We're looking for the roof of a street parcel locker, 810 mm wide and 1,330 mm long outside. Measure from the front and from the centre line.

Four cross walls, 2 mm thick, carry it: their front faces are at 0, 454, 896 and 1,328 mm. Doors fill both long sides, and their top edges are 17.6 mm below the roof's upper face. Each column of doors hangs on a 6 mm rod that is dropped in from above, at 395 mm either side and at 29, 471 and 913 mm. A ribbed rubber plug, made for a 6.5 mm hole, then shuts the roof above each rod. A beacon and an aerial stand on the centre line at 1,230 and 1,050 mm, each on an M16 stud. Snow may lie on it at 0.5 kPa, and rain mustn't run behind the doors. Production is 30 a year.

The long sides are open for the doors, so the roof needs stiff edges there. I fold it as a shallow pan from 2 mm 5052-H32, with a 12.5 mm flange down each long side. The flange stiffens the edge, brings rain down flush with the doors' outside and still leaves 5 mm above them. Front and rear stay flat, since the walls support them.

Between walls the sheet spans about 440 mm. Snow at 0.5 kPa gives 12 N m for each metre of width, or 18 MPa.

The rod holes are 6.5 mm. Their edges lie under 3 mm from the start of the bend, and a hole cut before folding would be pulled oval there, so they are drilled afterwards. The two 16.5 mm holes for the studs are far from any fold and come with the laser cut. The roof is welded to the locker and powder-coated with it.

The part in CadQuery (millimetres):

```python
"""Locker roof."""

import cadquery as cq

LOCKER_L, LOCKER_HALF = 1330, 405
SIDES = (1, -1)
WALL_T = 2
DOOR_FRONT = 19
COLUMN_PITCH = 442
DOOR_Y = [DOOR_FRONT + k * COLUMN_PITCH for k in range(3)]
HINGE_AT = (10, 10)
ROD_D = 6
RIM_H = 12.5
BEACON_Y = 1230
AERIAL_Y = 1050
PANEL_HOLE = 16.5


def bent_block(half_width, height, radius):
    """A block standing on the rim's lower edge, its two long top edges rounded."""
    return (
        cq.Workplane("XY", origin=(0, 0, -RIM_H))
        .box(2 * half_width, LOCKER_L, height, centered=(True, False, False))
        .edges("|Y and >Z")
        .fillet(radius)
    )


rods = [(s * (LOCKER_HALF - HINGE_AT[0]), y + HINGE_AT[1]) for s in SIDES for y in DOOR_Y]

pan = bent_block(LOCKER_HALF, RIM_H, 2 * WALL_T).cut(
    bent_block(LOCKER_HALF - WALL_T, RIM_H - WALL_T, WALL_T)
)

result = (
    pan.copyWorkplane(cq.Workplane("XY"))
    .pushPoints([(0, BEACON_Y), (0, AERIAL_Y)])
    .hole(PANEL_HOLE)
    .copyWorkplane(cq.Workplane("XY"))
    .pushPoints(rods)
    .hole(ROD_D + 0.5)
)
```
